- Joins an incoming utility cable to a 200 A breaker; one for each of two poles.
- Datum: the breaker's terminal face, at the axis of its M8 thread.
- Terminal: 20 mm wide. The bolt has a washer 16 mm across. The breaker's end face is 10.5 mm from the axis, toward the cable.
- Cable: copper or aluminium, AWG6 to 250 kcmil, needing a 15 mm bore. It arrives square to the breaker's end, with its axis level with the terminal face.
- Cable clamp: an M14 screw with an oval point, driven from the front. It must also grip the thinnest cable.
- Beside it: the neighbouring pole is 35 mm away, with a 2 mm barrier midway. Keep 5.5 mm from the barrier.
- Carries 200 A continuously. Box air to 40 °C and above.
- 6,000 a year.

This is a small drilled block, and sawing it from an extruded T section gives tongue and block without milling the shape. The slices are 22 mm long, which leaves 5.5 mm to the barrier. The alloy is 6061-T6, strong enough for the clamp's thread.

The tongue is 6 mm thick with an 8.4 mm hole. There (22 - 8.4) x 6 = 82 mm² remain, or 2.5 A/mm². The block starts 11 mm from the bolt, which clears the washer by 3 mm and the breaker's end by 0.5 mm. It can therefore hang 13 mm below the terminal face and put the bore's axis level with it.

The 15 mm bore is 22 mm deep in a 24 mm block. The last 2 mm stop the cable short of the breaker.

The M14 thread runs on to 3.3 mm below the bore's axis. The screw's oval point can then all but reach the bore's floor, so it still presses on an AWG6 cable whose strands have spread. For copper cable the lug must still be tinned.

CAD program (build123d, mm):

```python
"""Line lug. A length of extruded section; the tongue is a lug M8, about whose hole it is drawn."""

from build123d import *

CABLE_BORE = 15
LUG_SCREW_D = 14
LUG_THREAD_PAST = 3.3
LUG_SCREW_SINK = 16
LUG_W = 22
LINE_LUG_L, LINE_LUG_Z, LINE_LUG_REACH, LINE_BORE_L, TONGUE_T, TONGUE_END, TONGUE_HOLE = 24, (-13, 18), 23, 22, 6, 9, 8.4
TAP_DRILL, TAP_LEAD = {3: 2.5, 4: 3.3, 5: 4.2, 8: 6.8, 14: 12}, 2


def discs(d, places=((0, 0),)):
    with BuildSketch() as sketch:
        with Locations(*places):
            Circle(d / 2)
    return sketch.sketch


def outline(*corners):
    """A polygon through (x, y), or (x, y, radius) where the corner is rounded."""
    if sum(a[0] * b[1] - a[1] * b[0] for a, b in zip(corners, corners[1:] + corners[:1])) < 0:
        corners = corners[::-1]
    with BuildSketch() as sketch:
        Polygon(*[corner[:2] for corner in corners], align=None)
        for x, y, radius in (corner for corner in corners if len(corner) == 3):
            fillet(sketch.vertices().sort_by_distance((x, y, 0))[0], radius)
    return sketch.sketch


def pad(sketch, start, end, along="z", draft=0, mode=Mode.ADD):
    """Extrudes a sketch from start to end, narrowing by the draft. Along x the sketch is (y, z), along y it is (x, z)."""
    plane, way = {"x": (Plane.YZ, 1), "y": (Plane.XZ, -1), "z": (Plane.XY, 1)}[along]
    with BuildPart() as feature:
        extrude(sketch, amount=abs(end - start), dir=(0, 0, 1), taper=draft)
        if way * (end - start) < 0:
            mirror(about=Plane.XY, mode=Mode.REPLACE)
    add(plane.offset(way * start).location * feature.part, mode=mode)


def pocket(sketch, start, end, along="z", draft=0):
    pad(sketch, start, end, along, draft, Mode.SUBTRACT)


def countersink(d, hole, places, face, inward, along="z"):
    pocket(discs(d, places), face, face + inward * (d - hole) / 2, along, draft=45)


def lug_screw_holes(places, top, bore_z):
    pocket(discs(TAP_DRILL[LUG_SCREW_D], places), top, bore_z - LUG_THREAD_PAST - TAP_LEAD)
    pocket(discs(LUG_SCREW_D, places), top, bore_z - LUG_THREAD_PAST)
    countersink(LUG_SCREW_SINK, LUG_SCREW_D, places, top, -1)


def line_lug_section():
    (low, high), near, far = LINE_LUG_Z, LINE_LUG_REACH - LINE_LUG_L / 2, LINE_LUG_REACH + LINE_LUG_L / 2
    corners = (-TONGUE_END, 0), (near, 0), (near, low), (far, low), (far, high), (near, high), (near, TONGUE_T), (-TONGUE_END, TONGUE_T)
    return outline(*[(y, z, 0.5) for y, z in corners])


mouth = LINE_LUG_REACH + LINE_LUG_L / 2
with BuildPart() as lug:
    pad(line_lug_section(), -LUG_W / 2, LUG_W / 2, "x")
    pocket(discs(TONGUE_HOLE), 0, TONGUE_T)
    pocket(discs(CABLE_BORE), mouth, mouth - LINE_BORE_L, "y")
    lug_screw_holes([(0, LINE_LUG_REACH)], LINE_LUG_Z[1], 0)

result = lug.part
```
